- Covers inner side and back of a left prosthetic calf, shaped like the sound leg.
- Datum: where the centre lines of thigh and shin meet; x back, y toward the other leg, z up, mm.
- Skin: back at x 70, 60 and 52, half width 52.5, 48 and 41.5, at z -115, -195 and -303.
- Frame: M3 holes facing +y at (6, 38, -80), (6, 38, -160), (6, 35, -250).
- Front cover's edge: x -57 at z -76, -44.6 at -214, -24 at -330.
- Knee cap: lower edge z -55 to -36. Ankle cuff: top edge z -318 to -272.
- Outer side cover: seam at y -22, with M3 inserts facing back at y -16: (x 62, z -128), (50, -200), (44, -270).
- The thigh folds in behind the knee: stay below a line with rounded corners from (21, -50) through (34.5, -68), (46, -78.5) and (60, -94) to (90, -113).
- Knocks and rain.
- 30 a year, each to one wearer's shape.

One shell wraps the inner side and the back, so the only seam behind lies toward the outer side. It is printed upright in PA12 powder, since each wearer's shape is used once, and then painted. The wall is 2 mm.

Three 10 mm bosses stand on the frame and take countersunk M3 screws. At the back seam, three lugs inside the skin lie against the outer cover's inserts. Screws from behind pull the two covers together, so the seam can't gape.

The top is scooped out behind the knee to leave room for the folding thigh. In front, the side outline would slice the curved wall at a shallow angle and leave a feather edge that chips. I cut that edge off along a line 25 to 38 mm from the centre, which gives it a blunt land hidden behind the front cover. Slanting grooves 0.5 mm deep pattern the inner side.

CAD program (CadQuery, mm):

```python
"""Calf cover."""

import math
import cadquery as cq

FRAME_HALF = 38
CALF_SCREWS = ((6, -80), (6, -160))
LOWER_HALF = 35
LOWER_CALF_SCREW = (6, -250)
COVER_WALL, COVER_GAP, SCREW_SEAT = 2, 0.15, 3.5
SHIN = ((40, -77, 62, 50.5, -8, 2.3, 3), (20, -78, 62, 50.5, -8, 2.3, 3), (0, -78.5, 63, 51, -8, 2.4, 3), (-15, -77.5, 64, 51, -7, 2.4, 3), (-30, -74.5, 66, 50.5, -6, 2.4, 2.8), (-50, -67, 68, 50, -3, 2.5, 2.6),
        (-66, -63.2, 69, 50, 0, 2.6, 2.4), (-88, -62.5, 69.5, 51, 3, 2.6, 2.3), (-115, -60.5, 70, 52.5, 5, 2.6, 2.3), (-160, -56.5, 66, 51, 5, 2.6, 2.3), (-195, -53, 60, 48, 5, 2.6, 2.3),
        (-227, -48.5, 56.5, 46, 5, 2.6, 2.3), (-265, -41, 53.5, 43.5, 6, 2.6, 2.3), (-303, -34.5, 52, 41.5, 7, 2.6, 2.3), (-335, -30, 52, 39, 8, 2.5, 2.3), (-360, -28.5, 52.5, 35.5, 11, 2.3, 2.3), (-388, -28, 54, 32, 13, 2.2, 2.2))
CAP = ((-95, 12, 0), (-95, -60, 0), (-35, -55, 60), (-10, -52, 14), (8, -26, 50), (15, 0, 5), (-8, 14, 4), (-21, 33, 2), (-48, 26, 80))
EARS = (*CAP[:4], (-3.5, -42, 0), (19.7, -36, 0), (20, -21, 40), (23.5, 0, 40), (21, 20.5, 4), (-8, 15, 2), *CAP[-2:])  # the cap takes the tops of the calf's covers, which would not fit the printer
SCOOP = ((21, -50, 30), (34.5, -68, 60), (46, -78.5, 60), (60, -94, 20), (90, -113, 0))
CUFF_TOP = ((-60, -319, 0), (-4, -317, 2), (15.5, -272, 0), (46, -300, 30), (90, -322, 0))
STRIP_EDGE = ((-44.5, -30, 0), (-57, -76, 4), (-44.6, -214, 80), (-24, -330, 0))
CALF_LAND = ((38, -50, 0), (26.5, -76, 0), (29.5, -110, 0), (29.5, -165, 0), (26.5, -210, 0), (26.5, -235, 0), (25, -265, 0), (25, -330, 0))
CUFF_FOOT = -384
BACK_SEAM_Y = -22
FLUTE_W, FLUTE_DEPTH, FLUTE_PITCH, FLUTE_LEAN = 3, 0.5, 8.5, 35
FLUTED = ((-95, -66, 0), (-95, -381, 0), (38, -381, 0), (44, -290, 0), (57, -112, 0), (18, -66, 0))
LUGS = ((-128, 62), (-200, 50), (-270, 44))
LUG_Y = -16


def blend(plane, *corners):
    """An outline on a workplane through corners (x, y, radius)."""
    area = sum(a[0] * b[1] - b[0] * a[1] for a, b in zip(corners, corners[1:] + corners[:1]))
    corners = corners if area > 0 else corners[::-1]
    ends = []
    for before, (x, y, r), after in zip(corners[-1:] + corners[:-1], corners, corners[1:] + corners[:1]):
        here = cq.Vector(x, y)
        u, v = (cq.Vector(*before[:2]) - here).normalized(), (cq.Vector(*after[:2]) - here).normalized()
        half = math.acos(max(-1, min(1, u.dot(v)))) / 2
        ends.append((here + u * (r / math.tan(half)), here + (u + v).normalized() * (r / math.sin(half) - r) if r else None, here + v * (r / math.tan(half))))
    last = ends[-1][2]
    outline = plane.moveTo(last.x, last.y)
    for a, top, b in ends:
        if (a - last).Length > 1e-6:
            outline = outline.lineTo(a.x, a.y)
        if top is not None:
            outline = outline.threePointArc(top, b)
        last = b
    return outline.close()


def side(y0):
    """The workplane of a side outline at y0; a negative extrusion runs outward, along +y."""
    return cq.Workplane("XZ", origin=(0, y0, 0))


def countersink(seat, inward, length):
    """The way of a countersunk M3 screw whose head lies at seat."""
    profile = [(0, -25), (3.4, -25), (3.4, 0), (3.36, 0), (1.7, 1.66), (1.7, length), (0, length)]
    way = cq.Workplane("XZ").polyline(profile).close().revolve(360, (0, 0, 0), (0, 1, 0))
    return cq.Workplane(obj=way.val().moved(cq.Plane(seat, normal=inward).location))


def section(x0, z0, x1, z1, half, share, n0, n1):
    """A closed curve from (x0, z0) to (x1, z1), widest at that share of the way; n is 2 for an ellipse and more for a fuller half."""
    a, b = cq.Vector(x0, 0, z0), cq.Vector(x1, 0, z1)
    centre, edges = a + (b - a) * share, []
    for reach, n in ((a - centre, n0), (b - centre, n1)):
        turns = [k * math.pi / 200 for k in range(201)]
        fine = [(reach.Length * abs(math.sin(t)) ** (2 / n) * (0 < k < 200), half * math.copysign(abs(math.cos(t)) ** (2 / n), math.cos(t))) for k, t in enumerate(turns)]
        run = [0]
        for p, q in zip(fine, fine[1:]):
            run.append(run[-1] + math.dist(p, q))
        step = run[-1] / 12
        flat = [fine[0]]
        for k in range(1, 12):
            s = run[-1] * k / 12
            i = sum(r <= s for r in run) - 1
            flat.append([p + (q - p) * (s - run[i]) / (run[i + 1] - run[i]) for p, q in zip(fine[i], fine[i + 1])])
        flat.append(fine[-1])
        way = reach.normalized()
        edges.append(cq.Edge.makeSpline([centre + way * u + cq.Vector(0, y, 0) for u, y in flat], tangents=[way * step, way * -step], parameters=list(range(13)), scale=False))
    return cq.Wire.assembleEdges(edges)


def even(rows, count):
    """Rows at even steps, on curves that pass through the given ones and never overshoot them."""
    steps = [max(math.dist(a[:2], b[:2]), math.dist(a[2:4], b[2:4]), abs(a[4] - b[4])) for a, b in zip(rows, rows[1:])]
    rates = [[(v - u) / h for u, v in zip(a, b)] for a, b, h in zip(rows, rows[1:], steps)]
    slopes = [rates[0], *([2 * p * q / (p + q) if p * q > 0 else 0 for p, q in zip(a, b)] for a, b in zip(rates, rates[1:])), rates[-1]]
    out = []
    for i in range(count):
        s, k = i * sum(steps) / (count - 1), 0
        while k < len(steps) - 1 and s > steps[k]:
            s, k = s - steps[k], k + 1
        t, h = s / steps[k], steps[k]
        out.append([(1 + 2 * t) * (1 - t) ** 2 * a + t * (1 - t) ** 2 * h * p + t * t * (3 - 2 * t) * b + t * t * (t - 1) * h * q for a, b, p, q in zip(rows[k], rows[k + 1], slopes[k], slopes[k + 1])])
    return out


def inset(rows, wall):
    """The rows of the face that lies a wall's thickness inside."""
    inner = []
    for k, (x0, z0, x1, z1, half, *shape) in enumerate(rows):
        before, after = rows[max(k - 1, 0)], rows[min(k + 1, len(rows) - 1)]
        way = cq.Vector(x1 - x0, z1 - z0).normalized()
        moves = [cq.Vector(after[i] - before[i], after[i + 1] - before[i + 1]) for i in (0, 2)]
        a, b = (wall / max(abs(way.cross(m.normalized()).z), 0.5) for m in moves)
        narrower = wall * math.hypot(1, 2 * (after[4] - before[4]) / (moves[0] + moves[1]).Length)
        inner.append((x0 + way.x * a, z0 + way.y * a, x1 - way.x * b, z1 - way.y * b, half - narrower, *shape))
    return inner


def levels(rows, wall):
    return inset([(front, z, back, z, half, (widest - front) / (back - front), n0, n1) for z, front, back, half, widest, n0, n1 in rows], wall)


def limb(rows, wall=0):
    """The smooth body of the shin, or the room inside its wall."""
    return cq.Solid.makeLoft([section(*row) for row in even(levels(rows, wall), 28)])


FORE = (-1, 0, 0)
OUT = (0, -1, 0)
CALF_SEATS = [*((x, FRAME_HALF, z) for x, z in CALF_SCREWS), (LOWER_CALF_SCREW[0], LOWER_HALF, LOWER_CALF_SCREW[1])]


def flutes(y0, y1):
    """The shallow grooves that slope down to the back of the shin."""
    slope = math.tan(math.radians(FLUTE_LEAN))
    rise = FLUTE_W / 2 / math.cos(math.radians(FLUTE_LEAN))
    bands = side(y0)
    for z in (CUFF_FOOT - 20 + k * FLUTE_PITCH for k in range(43)):
        high, low = z + 100 * slope, z - 100 * slope
        bands = bands.polyline([(-100, high - rise), (100, low - rise), (100, low + rise), (-100, high + rise)]).close()
    field = blend(side(y0), *FLUTED).extrude(y0 - y1)
    return bands.extrude(y0 - y1).intersect(field).cut(limb(SHIN, FLUTE_DEPTH))


def beyond(plane, line, x):
    """All on one side of a line of corners that runs downward."""
    return blend(plane, *line, (x, line[-1][1], 0), (x, line[0][1], 0))


def shin_field(plane):
    """The side outline of all that lies between knee cap, scoop and cuff, drawn in by half the gap that parts two covers."""
    outline = blend(plane, (-95, -60, 0), *EARS[2:6], *SCOOP, *CUFF_TOP[::-1], (-95, CUFF_TOP[0][1], 0))
    return outline.offset2D(-COVER_GAP, "intersection")


def shifted(line, x):
    return [(u + x, z, r) for u, z, r in line]


# the outer skin between its neighbours
seam = BACK_SEAM_Y + COVER_GAP
behind_strip = beyond(side(seam), shifted(STRIP_EDGE, COVER_GAP), 100).extrude(seam - 100)
cover = shin_field(side(seam)).extrude(seam - 100).intersect(behind_strip).intersect(limb(SHIN))

# the front's land, and the room inside the wall
cover = cover.cut(cq.Workplane(origin=(-100, -100, -400)).box(125, 103, 400, centered=False))
cover = cover.cut(beyond(cq.Workplane("YZ"), CALF_LAND, 0).extrude(-100))
cover = cover.cut(limb(SHIN, COVER_WALL))

# bosses that stand on the frame, each with a countersunk M3 screw
mid_wall = limb(SHIN, 1)
for x, y, z in CALF_SEATS:
    cover = cover.union(side(y).center(x, z).circle(5).extrude(-30).intersect(mid_wall))
for x, y, z in CALF_SEATS:
    cover = cover.cut(countersink((x, y + SCREW_SEAT, z), OUT, SCREW_SEAT + 1))

# lugs at the back seam
for z, x in LUGS:
    y0, y1 = BACK_SEAM_Y + 0.5, LUG_Y + 6
    lug = cq.Workplane(origin=(x, y0, z - 5)).box(80 - x, y1 - y0, 10, centered=False)
    cover = cover.union(lug.intersect(mid_wall))
for z, x in LUGS:
    cover = cover.cut(countersink((x + SCREW_SEAT + 0.5, LUG_Y, z), FORE, SCREW_SEAT + 2))

cover = cover.cut(flutes(5, 60))

result = cover
```
